In a starter solenoid, a plunger closes the main contacts by pushing a rod through the fixed steel core. Design that rod; it carries no current. Measure rearward from the core's front face, where the plunger stops.

The core guides the rod in a 5.1 mm bore from 0 to 7 mm; behind that is a 10 mm well. At rest the rod seats against the well's end, at 7 mm, and reaches 3.5 mm out in front of the core. The plunger pushes it back by those 3.5 mm.

A contact spring (6.4 mm inside, 8.6 mm outside) bears on the rod at 9 mm and on an insulated contact stack at 19 mm. The stack, 5.2 mm in bore, ends at 24 mm. It must be held there against 26 N, yet slide 1.5 mm forward. A second spring, of 8.2 mm outside and 6.4 mm inside diameter, pushes the rod forward from behind the stack with 13 to 23 N. Yearly need: 200,000.

A steel rod would be magnetised in the core and dragged against its bore, so this one is brass. It is headed from wire, which suits a slim part with one collar.

- The shank is 5 mm, with 0.1 mm of play in the guide. The rod is 31.2 mm long, with 0.4 mm chamfers at both ends.
- The collar, 9 mm across and 2 mm thick, fills the space from 7 to 9 mm: its front face is the rest stop, its rear face the spring's seat. It clears the well by 0.5 mm a side.
- A rolled groove, 4 mm in diameter and 0.75 mm wide, takes a standard 0.7 mm retaining clip. The clip holds the stack at 24 mm and lets it slide forward. It also gives the rear spring its seat.
- A tail of 3 mm behind the groove backs the clip and stands inside the rear spring.

The model, in FreeCAD:

```python
"""Contact rod.

The axis lies along z, which points to the front. The solid starts at the rod's
rear end, at rest 27.7 mm behind the core's front face. Sizes named *_Z are
stations along the axis, from the rear end of the solenoid's case; the core's
front face is at 24.
"""

import FreeCAD as App
import Part
from FreeCAD import Vector

STEP_Z = 10.5
CORNER = 0.4  # left by the heading dies
CONTACT_GAP = 2
OVERTRAVEL = 1.5
ROD_TRAVEL = CONTACT_GAP + OVERTRAVEL
CORE_T = 4.5
CORE_L = 18
WELL_L = 11
CORE_Z = STEP_Z - CORE_T
ROD_D, ROD_COLLAR_D, ROD_COLLAR_T, ROD_TAIL = 5, 9, 2, 3
CLIP_BORE = 4
CLIP_T = 0.7
GROOVE_W = 0.75
INSULATOR_T = 1
CONTACT_Z = -1  # faces of the fixed main contacts
BRIDGE_Z = CONTACT_Z + CONTACT_GAP
CLIP_Z = BRIDGE_Z - INSULATOR_T - CLIP_T
ROD_Z = CLIP_Z - ROD_TAIL
ROD_L = CORE_Z + CORE_L + ROD_TRAVEL - ROD_Z
ROD_SEAT = CORE_Z + WELL_L - ROD_Z


def ring(outside, bore, length):
    return Part.makeCylinder(outside / 2, length).cut(Part.makeCylinder(bore / 2, length))


def circles(shape):
    return [e for e in shape.Edges if isinstance(e.Curve, Part.Circle)]


collar = Part.makeCylinder(
    ROD_COLLAR_D / 2, ROD_COLLAR_T, Vector(0, 0, ROD_SEAT - ROD_COLLAR_T)
)
collar = collar.makeFillet(CORNER, circles(collar))

rod = Part.makeCylinder(ROD_D / 2, ROD_L)
rod = rod.makeChamfer(CORNER, circles(rod))
rod = rod.fuse(collar)
rod = rod.cut(ring(ROD_COLLAR_D, CLIP_BORE, GROOVE_W).translated(Vector(0, 0, ROD_TAIL)))

result = rod
Part.show(result)
```
